A servo motor's rotor has eight poles and faces twelve stator teeth. Its core is 50 mm long, built from 0.5 mm sheets, and we need the sheet.

The core is pressed on a 30 mm shaft, ground 0.03 over, with a key 8 mm wide that stands 3 mm out of it. Four M4 tie screws run through at radius 23, at 45° to the key. Sixteen magnets lie on the outside in two rows of eight. Each is 21 mm wide and 24.7 long, with a flat base 29.5 mm from the axis and a crown of 33 mm radius. They are glued and later bandaged.

Peak torque is 18 N m, speed 3,000 rpm. Cogging should be as low as we can get it, but there is money for only one die and for straight magnets. The quantity is 500,000 sheets a year.

Eight poles against twelve teeth cog 24 times a turn, once every 15°. If the two rows of magnets stand half of that apart, 7.5°, their pulls cancel. I get this from a single stamped sheet by turning the magnet seats 3.75° against the keyway. Half of the stack is laid face up and half face down, which puts one row 3.75° ahead of the key and the other 3.75° behind it. The tie holes are symmetrical about the keyway, so they still line up.

The sheet is 64 mm across, in M400-50A. Each seat is a flat 21.2 wide, and the steel left between seats stands about 0.7 mm above it as a shoulder that places the magnet while the glue sets.

The bore is 30.0, a press fit on the ground shaft, with a keyway 3.3 deep. The tie holes are 4.2 and leave 4.4 mm of steel under the magnets.

The model, in FreeCAD:

```python
"""Rotor sheet. Its seats are turned against the keyway, so that the core's rear half, which is stacked face down, is skewed against the front half."""

import math
import FreeCAD as App
import Part
from FreeCAD import Vector

SHEET = 0.5
TEETH = 12
POLES = 8
MAGNET_W = 21
MAGNET_SEAT = 29.5
MAGNET_PLAY = 0.2
SKEW = 180 / math.lcm(POLES, TEETH)  # between the two rows: half a period of the cogging, which so cancels
ROTOR_D, ROTOR_SEAT_D = 64, 30
ROD_R = 23
ROD_HOLE = 4.2
KEY_W = 8
KEY_HUB = 3.3

O, Z = Vector(0, 0, 0), Vector(0, 0, 1)

sheet = Part.makeCylinder(ROTOR_D / 2, SHEET)

# a flat seat for each magnet
seat_w = MAGNET_W + MAGNET_PLAY
seat = Part.makeBox(MAGNET_W, seat_w, SHEET, Vector(MAGNET_SEAT, -seat_w / 2, 0))
for i in range(POLES):
    sheet = sheet.cut(seat.rotated(O, Z, SKEW / 2 + i * 360 / POLES))

sheet = sheet.cut(Part.makeCylinder(ROTOR_SEAT_D / 2, SHEET))
sheet = sheet.cut(Part.makeBox(ROTOR_SEAT_D / 2 + KEY_HUB, KEY_W, SHEET, Vector(0, -KEY_W / 2, 0)))

rod_hole = Part.makeCylinder(ROD_HOLE / 2, SHEET, Vector(ROD_R, 0, 0))
for i in range(4):
    sheet = sheet.cut(rod_hole.rotated(O, Z, 45 + i * 90))

result = sheet.removeSplitter()
Part.show(result)
```
